- Three of these hold a mounting rail off the back of a steel box, at x = -157, 0 and 157 mm from the box's middle.
- Datum: the inner face of the box's back. The rail's rear face lies 15.5 mm in front of it and is 27 mm high over its bends.
- An M4 screw on the rail's centre line comes through from the front.
- Insulated cables 6.5 mm thick run upright behind the rail, at x = 27, 72 and 90.
- Loads: thumb pressure as devices are clipped on. At the right-hand bracket a cover screw also pulls outward with up to 100 N.
- Dry, indoors.
- 150,000 a year.

Three supports at 157 mm spacing leave the cables their way up behind the rail, provided each one is narrow. A folded hat of 1 mm DC01 steel does it: 20 mm wide, 15.5 mm high, with a 30 mm crown that backs the whole rail. Its 14 mm feet are spot welded to the box.

The crown has a 5.4 mm hole for a self-clinching M4 nut. The nut goes in from behind, where nobody can reach once the bracket is welded, and an outward pull seats it.

The cover screw bends the crown. At the edge of the 7.9 mm nut, 50 N x 10.5 mm over 3.33 mm³ gives about 160 MPa if the legs gave no restraint. They do give some, but the pull should be tested.

The model, in CadQuery:

```python
"""Rail bracket: z = 0 on the crown's front face, where the rail lies, and z points to the box's back, which the feet meet at STAND_H.

RAIL_Z and BACK are measured from the box's front edge instead, positive out of the box.
"""

import cadquery as cq

T, BEND_R = 1, 1
BOX_D = 92
BACK = T - BOX_D
CLINCH_D = 5.4  # for M4 self-clinching nuts
RAIL_H = 7.5
RAIL_Z = -68
STAND_W, STAND_TOP, STAND_FOOT, STAND_H = 20, 30, 14, RAIL_Z - RAIL_H - BACK


def hat_outline(crown, height, brim):
    """Sharp-cornered outline of the sheet in y and z."""
    outside = [(crown / 2, 0), (crown / 2, height - T), (crown / 2 + brim, height - T)]
    inside = [(crown / 2 + brim, height), (crown / 2 - T, height), (crown / 2 - T, T)]
    half = outside + inside
    return half + [(-y, z) for y, z in half[::-1]]


def at_bend(edge):
    return abs(edge.Center().y) < STAND_TOP / 2 + T / 2


def inside_bend(edge):
    return at_bend(edge) and T / 2 < edge.Center().z < STAND_H - T / 2


def outside_bend(edge):
    return at_bend(edge) and not T / 2 < edge.Center().z < STAND_H - T / 2


bracket = (
    cq.Workplane("YZ")
    .polyline(hat_outline(STAND_TOP, STAND_H, STAND_FOOT))
    .close()
    .extrude(STAND_W / 2, both=True)
    .edges("|X")
    .filter(inside_bend)
    .fillet(BEND_R)
    .edges("|X")
    .filter(outside_bend)
    .fillet(BEND_R + T)
)

clinch_hole = cq.Workplane("XY").circle(CLINCH_D / 2).extrude(3 * T / 2, both=True)

result = bracket.cut(clinch_hole)
```
